- 6,000 a year, two for each vacuum pump. It covers a stage's outlet valve, throws back the coarse oil in the gas, holds the valve's spring and limits its lift.
- Datum: the crown of the stator, a level cylinder 84 mm across. The shorter of the two stators is 20 mm long, with an M4 thread in the crown at mid-length.
- Valve well: 14 mm wide, its upright axis 12 mm to one side of the thread. The valve's top rests 12 mm below the crown and may rise 3 mm.
- Spring: 7 mm outside, 6 mm inside, 0.68 N at 30 mm length. Its lower end lies 16 mm below the crown.
- Up to 1.6 l/s of gas must get out into the oil case, and the oil must run back.
- The case leaves 35 mm above the crown.
- Oil mist at 70 to 90 °C.

One moulding does three jobs here: hood, spring seat and valve stop. Glass-filled PA6 stands the hot oil, and injection moulding gives the pegs and the curved underside in one shot. Everything draws in one direction, so the mould needs no slides.

The hood is 19 mm wide, so both long walls stand on the 20 mm stator. They saddle its round surface near the crown. The rim stops 2 mm below the crown, while the stator falls away further, which leaves openings 3.1 and 5.5 mm high at the two ends. Gas turns under the roof and leaves there, and oil runs out the same way.

The roof's inside lies 14 mm above the crown, which sets the spring at 14 + 16 = 30 mm. A peg inside the spring tapers from 4.4 to 3.6 mm and ends 9 mm below the crown, 3 mm above the resting valve.

The M4 screw passes through a post that stands on the stator, so its force does not bend the roof. Walls are 2 mm.

CAD program (FreeCAD, mm):

```python
"""Oil separator."""

import math

import FreeCAD as App
import Part
from FreeCAD import Vector

DOWN = Vector(0, 0, -1)


def slope(length, angle):
    return length * math.tan(math.radians(angle))


STACK_D = 84
OUTLET_Y = 12
OUTLET_SEAT = 23
OUTLET_LIFT = 3
CAP_H = 7
HOOD_H = 16
HOOD_WALL = 2
HOOD_SIZE = (19, 44)
HOOD_Y = 2
HOOD_RIM = -2


def peg(at, way, d, length, draft):
    """A drafted boss or core pin."""
    return Part.makeCone(d / 2, d / 2 - slope(length, draft), length, Vector(*at), way)


def outline(inset, z):
    """The hood's rounded rectangle, drawn in by inset."""
    radius = 4 - inset
    x = HOOD_SIZE[0] / 2 - 4
    y = HOOD_SIZE[1] / 2 - 4
    arcs = [
        Part.makeCircle(radius, Vector(cx, HOOD_Y + cy, z), Vector(0, 0, 1), start, start + 90)
        for cx, cy, start in ((x, y, 0), (-x, y, 90), (-x, -y, 180), (x, -y, 270))
    ]
    edges = []
    for arc, following in zip(arcs, arcs[1:] + arcs[:1]):
        edges.append(arc)
        edges.append(Part.makeLine(arc.Vertexes[-1].Point, following.Vertexes[0].Point))
    return Part.Wire(edges)


def block(wall):
    height = HOOD_H - HOOD_RIM - wall
    return Part.makeLoft(
        [outline(wall, HOOD_RIM), outline(wall + slope(height, 1), HOOD_RIM + height)], True, True
    )


hood = block(0).cut(block(HOOD_WALL))
roof = HOOD_H - HOOD_WALL
hood = hood.fuse(peg((0, 0, roof), DOWN, 9, roof + 1, 1)).removeSplitter()
hood = hood.cut(peg((0, 0, HOOD_H), DOWN, 4.3, HOOD_H + 2, -0.7))
# it saddles the stator
hood = hood.cut(Part.makeCylinder(STACK_D / 2, 30, Vector(15, 0, -STACK_D / 2), Vector(-1, 0, 0)))
# guides the spring and stops the cap
hood = hood.fuse(
    peg((0, OUTLET_Y, roof), DOWN, 4.4, STACK_D / 2 + roof - OUTLET_SEAT - CAP_H - OUTLET_LIFT, 1)
)

result = hood.removeSplitter()
Part.show(result)
```
